One plate (300 a year) closes a ball screw lift at the motor end and holds the screw's two 22 × 7 mm bearings against 1,070 N either way. From screw axis and underside, y rearward, it meets a back plate at y 16 to 29 (M5 at x ±22 and ±51, 4 mm dowels at ±37, all at y 22.5) and posts at (±52.5, −65) with 8 mm spigots, M5 threads and 505 N each. The 118 mm carriage (y −28 to −8) runs 7 mm past the underside, against two buffers; its end has a pocket round the screw, 8 mm deep and narrowing from 40 mm wide at y −8 to 28 at y −16; its blocks (34 wide at x ±39.5, y −8 to 16) run 9 mm, their rails 9.5. A 44 mm clamp passes in front of y −28, a 4 × 2 mm blade at (29.5, −24), and drivers at (±58.5, −42) and (±58.5, −88), each in a straight way 16 mm wide. On top sit a coupling housing (40 mm spigot, M4 at ±14.5, ±18), a bearing retainer (M3 at ±10, ±10) and a sensor (M3 at 29.5, −14 and −34).

Bearing seat, housing recess and dowel holes share one set-up, because they align screw and motor. The plate is milled from 6061-T6, 19 mm thick, and anodised.

The bearing bore is 15 mm deep over a 2.5 mm lip; the pair takes 14. Round it the full thickness stays as a nose, while the underside is cut 7 mm deep for the carriage and 10 for the blocks. The carriage therefore lands first, with the blocks 1 mm clear. Two buffers stand in the carriage's recess.

A notch 49 mm wide passes the clamp with 2.5 mm each side. The front edge stops at y −80 and each side has a 16 mm relief, both for the drivers.

In the arm to the right post, 25 × 12 mm remains outside the 8.5 mm blade window. There 505 N × 41 mm / 606 mm³ gives about 34 MPa.

The model, in FreeCAD:

```python
"""Motor-end plate."""

import FreeCAD as App
import Part
from FreeCAD import Vector

PITCH = {2: 0.4, 3: 0.5, 4: 0.7, 5: 0.8}
TAP_DRILL = {2: 1.6, 3: 2.5, 4: 3.3, 5: 4.2}
CLEAR = {2: 2.4, 3: 3.4, 4: 4.5, 5: 5.5, 6: 6.6}
CBORE = {4: 8, 5: 9.5}
RUN_OUT = 3  # pitches of drilled hole under a blind thread
EDGE = 1  # chamfer on the plates
LEAD_IN = 0.3
DOWEL_SLIP = 4.02
BORE_EDGE = 0.5
CHAMBER_X = 58.5
CHAMBER_REAR = -42
POSTS = [(-52.5, -65), (52.5, -65)]
SPIGOT_D = 8
SPIGOT_SEAT = 1.8
FRAME_W = 118
SEAT_Y, BACK_T = 16, 13  # thickness
RAIL_X = 39.5
BACK_Y = SEAT_Y + BACK_T / 2
BACK_SCREWS = [(x, BACK_Y) for x in (-51, -22, 22, 51)]
PLATE_DOWELS = [(x, BACK_Y) for x in (-37, 37)]  # in the back plate's end; unlike those in its other end, so that it cannot be fitted upside down
BLOCK_W = 34
BLOCK_H = 24
PLATE_T, PLATE_FRONT, PLATE_REAR = 19, -80, SEAT_Y + BACK_T
NOTCH_W, NOTCH_Y = 49, -22
NOTCH_R, PLATE_CBORE, DRIVER_WAY = 6.5, 9, 16
LANE_H, BLOCK_POCKET_H, RUN_GAP, SEAT_GAP, NOSE_R = 7, 10, 1, 0.5, 2.5  # carriage and blocks run on into its underside, round the nose that holds the bearings
BEARING_D = 22
LIP_D, LIP_T = 19, 2.5
RECESS_D, RECESS_H = 40, 1.5  # centres the coupling housing
RETAINER_SCREWS = [(x, y) for x in (-10, 10) for y in (-10, 10)]
SMALL_THREAD, PLATE_THREAD = 7.5, 12  # M3 and M4
CARRIAGE_T = 20
BLOCK_Y = SEAT_Y - BLOCK_H
POCKET_MOUTH, POCKET_W, POCKET_H, POCKET_R = 40, 28, 8, 3.5  # pocket in the carriage's end, which the nose enters
POCKET_SLOPE = (POCKET_MOUTH - POCKET_W) / 2 / POCKET_H
BUFFER_H = 8
BUFFER_STROKE = 2
BUFFER_SEAT_D = 13
STEM_HOLE = 5
BUFFER_Y, BUFFER_SEAT_H = -16, BUFFER_H - BUFFER_STROKE
PLATE_BUFFERS = [(x, BUFFER_Y) for x in (-44, 44)]
HOUSING_SCREWS = [(x, y) for x in (-14.5, 14.5) for y in (-18, 18)]
SENSOR_PITCH = 20
HOME_X, HOME_Y = 29.5, -24
HOME_SCREWS = [(HOME_X, HOME_Y + i * SENSOR_PITCH / 2) for i in (-1, 1)]
FLAG_WINDOW = 8.5
LANE_FRONT, NOSE_Y = BLOCK_Y - CARRIAGE_T - RUN_GAP, BLOCK_Y - POCKET_H + RUN_GAP
NOSE_TIP_X, NOSE_ROOT_X = POCKET_W / 2 - RUN_GAP / 2, RAIL_X - BLOCK_W / 2 - RUN_GAP
NOSE_ROOT_Y = NOSE_Y + (NOSE_ROOT_X - NOSE_TIP_X) / POCKET_SLOPE
BLOCK_POCKET_Y = (BLOCK_Y - SEAT_GAP, SEAT_Y + SEAT_GAP)
DOWN = Vector(0, 0, -1)
UP = Vector(0, 0, 1)


def on(points, z):
    """Places at the points, on the level z."""
    return [Vector(x, y, z) for x, y in points]


def tapped(p, size, depth):
    """A blind thread with the drilled run-out under it."""
    return [
        Part.makeCylinder(size / 2, depth, p, DOWN),
        Part.makeCylinder(TAP_DRILL[size] / 2, depth + RUN_OUT * PITCH[size], p, DOWN),
    ]


def seat(p, d, depth, lead=LEAD_IN, into=DOWN):
    """A bore with a lead-in chamfer."""
    return [
        Part.makeCylinder(d / 2, depth, p, into),
        Part.makeCone(d / 2 + lead, d / 2, lead, p, into),
    ]


def buffer_seat(p):
    """Room for a buffer to bulge in, over the hole that grips its stem."""
    room = Part.makeCylinder(BUFFER_SEAT_D / 2, BUFFER_SEAT_H, p, UP)
    return [room] + seat(p + UP * BUFFER_SEAT_H, STEM_HOLE, PLATE_T, into=UP)


def symmetric_prism(side, height):
    """A prism on the outline given by its right-hand side."""
    points = on(side + [(-x, y) for x, y in reversed(side)], 0)
    return Part.Face(Part.makePolygon(points + points[:1])).extrude(Vector(0, 0, height))


def upright_edges(solid, corners):
    """The vertical edges at the corners, on both sides of the middle."""
    return [
        e for e in solid.Edges
        if e.BoundBox.ZLength > 1
        and any(abs(abs(e.CenterOfMass.x) - x) < 0.01 and abs(e.CenterOfMass.y - y) < 0.01 for x, y in corners)
    ]


way_x = CHAMBER_X - DRIVER_WAY / 2
way_front, way_rear = CHAMBER_REAR - DRIVER_WAY / 2, CHAMBER_REAR + DRIVER_WAY / 2
plate = symmetric_prism([
    (NOTCH_W / 2, NOTCH_Y),
    (NOTCH_W / 2, PLATE_FRONT + EDGE),
    (NOTCH_W / 2 + EDGE, PLATE_FRONT),
    (FRAME_W / 2 - EDGE, PLATE_FRONT),
    (FRAME_W / 2, PLATE_FRONT + EDGE),
    (FRAME_W / 2, way_front),  # ways for the driver to the rear chamber bolts
    (way_x, way_front),
    (way_x, way_rear),
    (FRAME_W / 2, way_rear),
    (FRAME_W / 2, PLATE_REAR - EDGE),
    (FRAME_W / 2 - EDGE, PLATE_REAR),
], PLATE_T)
inner_corners = [(NOTCH_W / 2, NOTCH_Y), (way_x, way_front), (way_x, way_rear)]
plate = plate.makeFillet(NOTCH_R, upright_edges(plate, inner_corners))
plate = plate.makeChamfer(EDGE, [e for e in plate.Edges if e.BoundBox.ZLength < 0.01])

lane = symmetric_prism([
    (NOSE_TIP_X, NOSE_Y),
    (NOSE_ROOT_X, NOSE_ROOT_Y),
    (FRAME_W, NOSE_ROOT_Y),
    (FRAME_W, LANE_FRONT),
], LANE_H)
lane = lane.makeFillet(NOSE_R, upright_edges(lane, [(NOSE_TIP_X, NOSE_Y)]))
plate = plate.cut(lane)

block_pocket = Part.makeBox(
    FRAME_W, BLOCK_POCKET_Y[1] - BLOCK_POCKET_Y[0], BLOCK_POCKET_H,
    Vector(NOSE_ROOT_X, BLOCK_POCKET_Y[0], 0),
)
block_pocket = block_pocket.makeFillet(
    POCKET_R, [e for e in block_pocket.Edges if e.BoundBox.ZLength > 1]
)
plate = plate.cut(block_pocket)
plate = plate.cut(block_pocket.mirror(Vector(0, 0, 0), Vector(1, 0, 0)))

holes = []
for p in on(PLATE_BUFFERS, LANE_H):
    holes += buffer_seat(p)
holes += seat(Vector(0, 0, PLATE_T), RECESS_D, RECESS_H)
holes.append(Part.makeCylinder(LIP_D / 2, PLATE_T))
holes += seat(Vector(0, 0, PLATE_T - RECESS_H), BEARING_D, PLATE_T - RECESS_H - LIP_T, BORE_EDGE)
for p in on(RETAINER_SCREWS, PLATE_T - RECESS_H) + on(HOME_SCREWS, PLATE_T):
    holes += tapped(p, 3, SMALL_THREAD)
for p in on(HOUSING_SCREWS, PLATE_T):
    holes += tapped(p, 4, PLATE_THREAD)
for p in on(POSTS + BACK_SCREWS, PLATE_T):
    holes.append(Part.makeCylinder(CLEAR[5] / 2, PLATE_T, p, DOWN))
    holes.append(Part.makeCylinder(CBORE[5] / 2, PLATE_CBORE, p, DOWN))
holes += seat(Vector(HOME_X, HOME_Y, LANE_H), FLAG_WINDOW, PLATE_T, into=UP)  # way for the flag
for p in on(POSTS, 0):
    holes += seat(p, SPIGOT_D, SPIGOT_SEAT, into=UP)
for p in on(PLATE_DOWELS, 0):
    holes += seat(p, DOWEL_SLIP, PLATE_T, into=UP)

result = plate.cut(holes)
Part.show(result)
```
